A vane pump's iron body is 80 mm long, and so is the rotor inside it; this gasket seals the joint between the body and one end plate and gives the rotor its running room, which must total 0.1 to 0.2 mm. From the centre of the 100 mm bore, the joint face reaches out to radius 65, with eight M6 bolts on a 115 mm circle at 22.5° and every 45° on, and two 5 mm dowels on the same circle at 45° and 135°. The joint sees vacuum inside, dry air and up to 110 °C, vanes sweep right up to the bore's edge, and 3,000 are needed a year.

Thickness is the size that matters here, because body and rotor are equally long and the gasket alone makes the end clearance. I take 0.15, the middle of the allowed band. It has to keep that thickness under eight bolts, so I use polyester film rather than a soft paper or rubber that would squeeze down unevenly.

The outside follows the joint face at 130. The inside is 101, which keeps the edge 0.5 back from the bore and out of the vanes' way. All ten holes are 6.6, for bolts and dowels alike: the dowels locate the iron parts, and the film only has to clear them. That leaves 3.7 of film between each hole and the inner edge, enough to seal and to cut cleanly with a steel-rule die.

The model, in build123d:

```python
"""Body gasket."""

from math import cos, radians, sin
from build123d import *

BORE_D = 100
GASKET_T = 0.15
BARREL_R = 65
BOLTS = 8
BOLT_R = 57.5
BOLT_HOLE = 6.6
DOWEL_ANGLES = (45, 135)
UP = (Align.CENTER, Align.CENTER, Align.MIN)
BOLT_ANGLES = [360 / BOLTS * (k + 0.5) for k in range(BOLTS)]
BOLT_AT, DOWEL_AT = ([(BOLT_R * cos(radians(a)), BOLT_R * sin(radians(a))) for a in angles] for angles in (BOLT_ANGLES, DOWEL_ANGLES))


def ring(outside, inside, height):
    with BuildPart() as part:
        Cylinder(outside / 2, height, align=UP)
        Hole(inside / 2)
    return part.part


with BuildPart() as gasket:
    add(ring(2 * BARREL_R, BORE_D + 1, GASKET_T))
    with Locations(*BOLT_AT, *DOWEL_AT):
        Hole(BOLT_HOLE / 2)

result = gasket.part
```
